- Clamps a burette head onto a reagent bottle by hand, and stays on the head when the bottle is changed.
- Heights run from the underside of the head's flange, upward positive.
- Head: flange 42 mm across and 3 mm thick, with a 34.8 mm body above it. Covers 38 mm across begin at 8 mm.
- The flange enters from the nut's open end.
- Bottle: GL45 neck, thread 45 × 4 mm, rim at −1.6 mm with the gasket squeezed. The neck widens below −25.6 mm.
- Tightening takes up to an estimated 1.8 N m, often with wet gloves.
- Drips of acid, alkali up to 1 mol/L and ethanol; 10 to 30 °C.
- Yearly need: 2,000.

A hand-tight nut that meets acid and alkali suits PP. It is injection-moulded on a core that unscrews from the 4 mm thread.

- **Clamping.** With friction of 0.2, 1,800 N mm / (22 × 0.23 + 19 × 0.2) mm is about 200 N. The 3 mm ceiling passes this to the flange. Sheared round the 45 mm bore it sees 200 / 424 mm² = 0.5 MPa.
- **Staying on.** The ceiling's hole is 35.4 mm, which turns freely on the 34.8 mm body but cannot pass the 38 mm covers. There is 2 mm of play below them.
- **Length.** The skirt ends at −22 mm, 3.6 mm above the point where the neck widens. The gasket therefore takes the force, not the skirt.
- **Grip.** Sixty-four low ribs stand round the lowest 6.5 mm. They run along the mould's pull, as does the 1° draft.
- **Start.** The mouth opens to 46.6 mm to find the neck.

The model, in build123d:

```python
"""Bottle nut."""

from math import radians, tan
from build123d import *

DRAFT = 1
GL45 = 45
NUT_D = 53
NUT_H = 28
NUT_TOP = 3
NUT_BAND = 6.5
NUT_RIBS = 64
BLOCK_D = 34.8


def revolved(*points):
    """The solid that an outline of (r, z) sweeps about z."""
    with BuildPart() as solid:
        with BuildSketch(Plane.XZ):
            Polygon(*points, align=None)
        revolve(axis=Axis.Z)
    return solid.part


def turned(contour):
    return revolved((0, contour[0][1]), *contour, (0, contour[-1][1]))


def post(d, start, end, draft=DRAFT):
    """A round boss or cored hole along z that narrows from start to end."""
    return turned([(d / 2, start), (d / 2 - abs(end - start) * tan(radians(draft)), end)])


r = NUT_D / 2
with BuildPart() as nut:  # z from its ceiling
    add(post(NUT_D, NUT_TOP - NUT_H, NUT_TOP))
    fillet(nut.edges().group_by(Axis.Z)[-1], 4)
    with PolarLocations(r - 0.1, NUT_RIBS):
        add(post(1.7, NUT_TOP - NUT_H, NUT_TOP - NUT_H + NUT_BAND))
    add(turned([(GL45 / 2 + 0.8, NUT_TOP - NUT_H), (GL45 / 2, NUT_TOP - NUT_H + 1), (GL45 / 2, 0)]), mode=Mode.SUBTRACT)
    add(post(BLOCK_D + 0.6, 0, NUT_TOP), mode=Mode.SUBTRACT)

result = nut.part
```
